- Middle housing of a 400 W servo motor; 30,000 a year. Datum: front joint face and shaft axis, z backwards, angles seen from behind.
- Wound core: 55.1 ±0.04 across, z 7 to 46.9, 3.8 N m. It must stay tight with the frame at 87 °C and the core at 92 °C. A 1.5 mm pin clocks it at the top, z 45.5; a drop of epoxy seals the hole over the pin.
- Spigots, 3.5 long, with 1 mm O-rings: 53.94 in front, 54.94 at the rear (z 61.5).
- Four M3 through screws on a 62 circle from 59°; a 2 mm dowel at each end at -59°, 5 deep.
- Power connector: plate 25.2 x 16.6 x 1.8, seat 31.5 above the axis, centred 6 left, z 52.25. M2 screws at ±9.8, ±5.5; M3 earth screw 7.5 left of its centre. Contacts reach the inside; a gasket under the plate runs round them and the earth screw. A peg under the plate, 1.8 across and 1 long, carries the moulding's gate 6.2 in front of the centre.
- M5 heads, 8.5 across, pass the corners on a 70 circle.
- Room: 62 square, 34 above the axis at the connector. Water jets outside.

The frame has to carry heat, grip the core and keep water out, so it is die-cast in A380 and bored afterwards. The core's seat is 55 H6. That leaves at least 0.04 mm of grip cold, and warming takes about 0.033 of it. A shoulder at z 7, where the bore steps down to 54, stops the core.

Two casting cores meet inside, and the skin has 0.5° of draft. Walls at the flats run from about 2.0 mm at the front of the seat to 2.5 at the rear. The corners are cut back to 19.5 mm, which leaves the M5 heads 1 mm. Beside both O-ring recesses the corners are only about 1 mm thick.

The connector stands in a recess milled into a raised pad. Its M2 holes are blind, 3.4 deep, so no water follows the threads. The core pin's hole does go right through the wall, outside the gasket, so only the epoxy over the pin keeps water out there. Both O-ring recesses open with a 30° lead-in that is wider than the ring, so the edge doesn't shave it.

CAD program (CadQuery, mm):

```python
"""Stator frame. Its z = 0 is the front joint face.

Names that end in _AT, and the second figure of POWER, are stations from the motor's mounting face, 9 in front of that.
"""

from math import cos, radians, sin, tan
import cadquery as cq

SQUARE = 60
RELIEF, RELIEF_R, EDGE_R = 19.5, 4.5, 1  # the corners make way for the mounting screws
FRAME_AT = 9
HOUSING_AT = 70.5
FRAME_L = HOUSING_AT - FRAME_AT
TIE_R, TIE_ANGLE, EAR_ANGLE = 31, 59, 31
DRAFT, STOCK, GATE_STOCK = 0.5, 0.5, 1  # draft of the skin; machining stock, and that of the gated face
SLOPE = tan(radians(DRAFT))
M2 = 2
M3 = 3
M3_CLEAR = 3.4
M2_TAP, BLIND_THREAD_L, BLIND_DEPTH = 1.6, 2.8, 3.4  # the connectors' screw holes end inside the wall
LEAD_IN = 0.3
GATE_ROOM = 0.6  # free room for the vestige of a moulding's gate
FRONT_SPIGOT_D = 54
GLAND_W = 0.8
GLAND_L = 1.5
GLAND_LEAD = 0.25
RAMP = 1 / tan(radians(30))  # length of a seal's lead-in to its width
DOWEL_D = 2
DOWEL_IN = 5
DOWEL_ANGLE = EAR_ANGLE - 90
STACK_AT = 16
STATOR_D = 55
STATOR_PIN_D = 1.5
STATOR_PIN_AT = 54.5
POWER, POWER_PAD, POWER_PAD_TOP = (6, 61.25, 31.5), (27, 18.5), 33  # the plate stands 0.3 over its pad to keep its screw holes blind
POWER_PAD_BLEND = 0.6
POWER_PLATE = (25.2, 16.6, 1.8)
POWER_SCREWS, POWER_PLUG_HOLES = [(-9.8, 5.5), (9.8, -5.5)], [(-9.8, -5.5), (9.8, 5.5)]
POWER_BOSS = (8.4, 3.6, 1)
POWER_PEG_XY = (0, -6.2)
POWER_PEG_L = POWER_BOSS[2]
POWER_PEG_HOLE = 2.5
WINDOW, WINDOW_XY, WINDOW_R, WINDOW_DEPTH = (9.8, 7.4), (-2.3, 0.6), 2.1, 6.5
EARTH_X, EARTH_POCKET, EARTH_DEPTH, EARTH_THREAD_L = 7.5, 6.2, 2.8, 9.5


def polar(r, angle):
    return r * cos(radians(angle)), r * sin(radians(angle))


def level(z):
    """A sketch plane square to the axis, looking forward."""
    return cq.Plane(origin=(0, 0, z), xDir=(1, 0, 0), normal=(0, 0, -1))


def body_outline(inset=0.0, pad=False):
    """The square with relieved corners; pad leaves the corner under the power connector's step sharp."""
    half, relief = SQUARE / 2 - inset, RELIEF - inset
    points = [
        (half, -relief), (half, relief), (relief, relief), (relief, half),
        (-relief, half), (-relief, relief), (-half, relief), (-half, -relief),
        (-relief, -relief), (-relief, -half), (relief, -half), (relief, -relief), (half, -relief),
    ]

    def is_edge(v):
        if pad and v.X < 0 and v.Y < -half + 0.01:
            return False
        return max(abs(v.X), abs(v.Y)) > half - 0.01 and min(abs(v.X), abs(v.Y)) > relief - 0.01

    return (
        cq.Sketch()
        .polygon(points)
        .vertices()
        .filter(lambda v: max(abs(v.X), abs(v.Y)) < relief + 0.01)
        .fillet(RELIEF_R + inset)
        .reset()
        .vertices()
        .filter(is_edge)
        .fillet(EDGE_R - inset)
        .reset()
    )


def pad_outline():
    """The power connector's step, rooted in the square."""
    # the plane looks forward, so the top is at -y
    side, root = POWER_PAD[0] - RELIEF, 2 * EDGE_R - SQUARE / 2
    return (
        cq.Sketch()
        .polygon([(-RELIEF, -POWER_PAD_TOP), (side, -POWER_PAD_TOP), (side, root), (-RELIEF, root), (-RELIEF, -POWER_PAD_TOP)])
        .vertices()
        .filter(lambda v: v.X < 0 and v.Y < root - 0.01)
        .fillet(EDGE_R)
        .reset()
    )


def frame_casting():
    rear, step = FRAME_L + GATE_STOCK, FRAME_L - POWER_PAD[1]
    body = cq.Workplane(level(rear)).placeSketch(body_outline(pad=True)).extrude(rear - step, taper=DRAFT)
    pad = cq.Workplane(level(rear)).placeSketch(pad_outline()).extrude(rear - step, taper=DRAFT)
    front = cq.Workplane(level(step)).placeSketch(body_outline((rear - step) * SLOPE)).extrude(step + STOCK, taper=DRAFT)
    # blend at the foot of the pad
    section = (
        cq.Sketch()
        .rect(2 * POWER_PAD_BLEND, 2 * POWER_PAD_BLEND)
        .push([(POWER_PAD_BLEND, -POWER_PAD_BLEND)])
        .circle(POWER_PAD_BLEND + 0.01, mode="s")
        .reset()
    )
    foot = (EDGE_R - RELIEF, SQUARE / 2 - (rear - step + POWER_PAD_BLEND) * SLOPE, step)
    blend = cq.Workplane("YZ", origin=foot).placeSketch(section).extrude(POWER_PAD[0] - 1.5 * EDGE_R)
    return body.union(pad).union(front).union(blend)


def gland(d):
    """Radius and depth of each corner of an O-ring's recess in a bore, from its mouth inward."""
    r = d / 2 + GLAND_W
    return [(r + GLAND_LEAD, 0), (r, GLAND_LEAD * RAMP), (r, GLAND_L), (d / 2 + LEAD_IN, GLAND_L), (d / 2, GLAND_L + LEAD_IN)]


shoulder = STACK_AT - FRAME_AT
# the plane that the power connector stands on
top = cq.Plane(origin=(-POWER[0], POWER[2], POWER[1] - FRAME_AT), xDir=(-1, 0, 0), normal=(0, 1, 0))

# stator seat between two O-ring recesses
bore = (
    cq.Workplane("XZ")
    .polyline([
        (0, 0), *gland(FRONT_SPIGOT_D), (FRONT_SPIGOT_D / 2, shoulder), (STATOR_D / 2, shoulder),
        *[(r, FRAME_L - depth) for r, depth in gland(STATOR_D)[::-1]], (0, FRAME_L),
    ])
    .close()
    .revolve(360, (0, 0, 0), (0, 1, 0))
)
ties = cq.Workplane("XY").polarArray(TIE_R, TIE_ANGLE, 360, 4).circle(M3_CLEAR / 2).extrude(FRAME_L)
dowels = (
    cq.Workplane("XY")
    .pushPoints([(*polar(TIE_R, DOWEL_ANGLE), z) for z in (0, FRAME_L)])
    .cylinder(2 * DOWEL_IN, DOWEL_D / 2)
)
frame = (
    frame_casting()
    .intersect(cq.Workplane("XY").circle(SQUARE).extrude(FRAME_L))
    .cut(bore)
    .cut(ties)
    .cut(dowels)
)

# recess for the power receptacle, pocket of the earth screw, window for the contacts, holes of the core's pin and the receptacle's peg
recess = cq.Workplane(top).rect(POWER_PLATE[0] + 0.2, POWER_PLATE[1] + 0.2).extrude(5).edges("|Y").fillet(2.6)
earth_pocket = (
    cq.Workplane(top)
    .center((WINDOW_XY[0] + EARTH_X) / 2, 0)
    .slot2D(EARTH_X - WINDOW_XY[0] + EARTH_POCKET, EARTH_POCKET)
    .extrude(-EARTH_DEPTH)
)
power_window = cq.Workplane(top).center(*WINDOW_XY).rect(*WINDOW).extrude(-WINDOW_DEPTH).edges("|Y").fillet(WINDOW_R)
frame = (
    frame.cut(recess)
    .cut(earth_pocket)
    .cut(power_window)
    .copyWorkplane(cq.Workplane(top))
    .pushPoints([(EARTH_X, 0)])
    .hole(M3, EARTH_THREAD_L)
    .pushPoints([(-POWER[0], STATOR_PIN_AT - POWER[1])])
    .hole(STATOR_PIN_D, WINDOW_DEPTH)
    .pushPoints([POWER_PEG_XY])
    .hole(POWER_PEG_HOLE, POWER_PEG_L + GATE_ROOM)
    # M2 threads on flat-bottomed tap holes
    .pushPoints(POWER_SCREWS + POWER_PLUG_HOLES)
    .hole(M2, BLIND_THREAD_L)
    .pushPoints(POWER_SCREWS + POWER_PLUG_HOLES)
    .hole(M2_TAP, BLIND_DEPTH)
)

result = frame
```
